- The moving contact of a 10 A, 250 V snap switch.
- Datum: middle of its pivot line; x across.
- Pivot: two brass crests, R0.4 on that line, x 4.5 to 5.3 at each side. Hooks stand 1.8 in front of that line, 1.4 clear of the crests. The chamber is 11.5 wide.
- It rocks 22° to each side of upright.
- Plunger: a greased ball nose of R1.2 pushes back with 6 to 12 N. It swings 8° each way about an axis 14.8 in front; at rest the nose's centre is 17 from that axis.
- Its path must leave the contact no balance between the stops.
- On: meets a fixed tip, 5.6 behind the line and 8.5 above it, facing forward. Off: leans on a plate 4.65 behind.
- Moving tip: bought rivet, head 3.5 × 1.1, shank 2.
- 100,000 a year.

The contact can balance only if the nose's centre runs in front of its pivot, so the plunger's track lies well behind it. Two ears step the wings 3.4 mm forward of the track. The nose's centre then runs 1 mm behind the pivot line, and the contact always falls to one side.

It is 0.8 mm brass, blanked, formed on a multi-slide and silvered for the current through the wings. The track is 3.6 mm wide: 2.9 mm², or 3.5 A/mm².

At rest the nose bears 3 mm from the pivot. The tail is 5 mm long, so the nose stays on it, and its end is also the stop when off.

Above, the arm bends forward by 22°, so that it lies parallel to the fixed contact when closed and the tips meet squarely. It ends in a 6 mm square eye with a 2 mm hole for the tip.

The wings are 2.4 mm high and reach x ±5.55, past the crests but 0.2 clear of the chamber.

The part in CadQuery (millimetres):

```python
"""Rocking contact."""

import math

import cadquery as cq

TIP_R = 1.2
BRASS = 0.8
CONTACT_SHANK = 2
ROCK, CREST_R, NOSE_DROP = 22, 0.4, 1
BLADE_W, BLADE_TAIL, BLADE_KNEE, ARM, BLADE_EYE, WING_W, EAR_X, WING_X = 3.6, 5, 4.6, 5.2, 3, 2.4, 3.3, 5.55
TRACK, WING = -NOSE_DROP - TIP_R - BRASS / 2, CREST_R + BRASS / 2
BLADE_ARM = cq.Location((0, BLADE_KNEE, TRACK), (1, 0, 0), ROCK)  # lies flat over the fixed contact when on
HALF = BRASS / 2
MITRE = HALF * math.tan(math.radians(ROCK / 2))


def bend(body, corners, r):
    """Round the edges that have their middles at the corners."""
    edges = [body.edges(cq.selectors.NearestToPointSelector(c)).val() for c in corners]
    return body.newObject(edges).fillet(r)


# blade, with its knee
end_low, end_high = [
    (BLADE_ARM * cq.Location((0, ARM + BLADE_EYE, z))).toTuple()[0][1:] for z in (-HALF, HALF)
]
knee_low = (BLADE_KNEE + MITRE, TRACK - HALF)
knee_high = (BLADE_KNEE - MITRE, TRACK + HALF)
blade = (
    cq.Workplane("YZ")
    .polyline([(-BLADE_TAIL, TRACK - HALF), knee_low, end_low, end_high, knee_high, (-BLADE_TAIL, TRACK + HALF)])
    .close()
    .extrude(BLADE_W / 2, both=True)
)
blade = bend(blade, [(0, *knee_high)], BRASS)
blade = bend(blade, [(0, *knee_low)], 2 * BRASS)

# ears and wings
ear_in, ear_out = EAR_X - HALF, EAR_X + HALF
wings = (
    cq.Workplane("XZ")
    .polyline([
        (-WING_X, WING - HALF), (-ear_out, WING - HALF), (-ear_out, TRACK - HALF),
        (ear_out, TRACK - HALF), (ear_out, WING - HALF), (WING_X, WING - HALF),
        (WING_X, WING + HALF), (ear_in, WING + HALF), (ear_in, TRACK + HALF),
        (-ear_in, TRACK + HALF), (-ear_in, WING + HALF), (-WING_X, WING + HALF),
    ])
    .close()
    .extrude(WING_W / 2, both=True)
)
wings = bend(
    wings,
    [(s * x, 0, z) for s in (-1, 1) for x, z in ((ear_out, WING - HALF), (ear_in, TRACK + HALF))],
    BRASS,
)
wings = bend(
    wings,
    [(s * x, 0, z) for s in (-1, 1) for x, z in ((ear_in, WING + HALF), (ear_out, TRACK - HALF))],
    2 * BRASS,
)

# eye for the contact's shank
eye_plane = cq.Plane(BLADE_ARM * cq.Location((0, ARM, 0)))
eye = (
    cq.Workplane(eye_plane)
    .placeSketch(cq.Sketch().rect(2 * BLADE_EYE, 2 * BLADE_EYE).vertices().fillet(BRASS))
    .extrude(BRASS / 2, both=True)
)
shank = cq.Workplane(eye_plane).circle(CONTACT_SHANK / 2).extrude(BRASS, both=True)

result = blade.union(wings).union(eye).cut(shank)
```
